A reactor's coil is wound on a stiff tube, which then slides over a limb of the iron core and insulates the two from each other at 400 V.

All sizes are from the limb's centre line.

- Limb: 40 mm wide, 77 mm deep, with square corners.
- Leave 0.5 mm of play at each side. At front and rear, wedges 4 mm thick in all lock the tube to the limb.
- The foil is 90 mm high and 1.2 mm thick, wound under tension. At the sides it must start no more than 24 mm from the centre.
- Air-duct sticks are glued to the outside at front and rear, over the coil's full height.
- The coil stands on seats and is held from above, with 106 mm between.
- Surface path from foil to limb: at least 6.3 mm.
- Class F insulation, 155 °C. Production is 6,000 a year.

The tube must insulate, stay stiff under wound foil and survive 155 °C. Sheet insulation wound on a mandrel, impregnated and baked does all three, and needs only a mandrel as tooling.

Inside it measures 41 x 85 mm: the limb with 0.5 mm at each side and 4 mm for the wedges at front and rear. The wall is 3 mm all round, because a wound tube has an even wall. That puts its side faces 23.5 mm from the centre, inside the 24 mm limit.

Sheet can't be wound round a sharp corner, so the corners have a radius of 2 mm inside and 5 mm outside. The limb's square corners still clear them, since the wedge space keeps them on the straight part of the side.

The tube is 106 mm high and fills the space between seats and hold-downs. With the foil centred, 8 mm stays free at each end. Adding the 3 mm wall gives an 11 mm path to the limb.

The part in build123d (millimetres):

```python
"""Former."""

from build123d import *

LIMB_W = 40
STACK = 77
COIL_H = 106
WEDGE_ROOM = 4
LIMB_PLAY = 0.5
FORMER_X, FORMER_Y = LIMB_W / 2 + LIMB_PLAY, STACK / 2 + WEDGE_ROOM
FORMER_T, FORMER_R = 3, 2

with BuildPart() as former:
    with BuildSketch():
        RectangleRounded(2 * (FORMER_X + FORMER_T), 2 * (FORMER_Y + FORMER_T), FORMER_R + FORMER_T)
        RectangleRounded(2 * FORMER_X, 2 * FORMER_Y, FORMER_R, mode=Mode.SUBTRACT)
    extrude(amount=COIL_H)

result = former.part
```
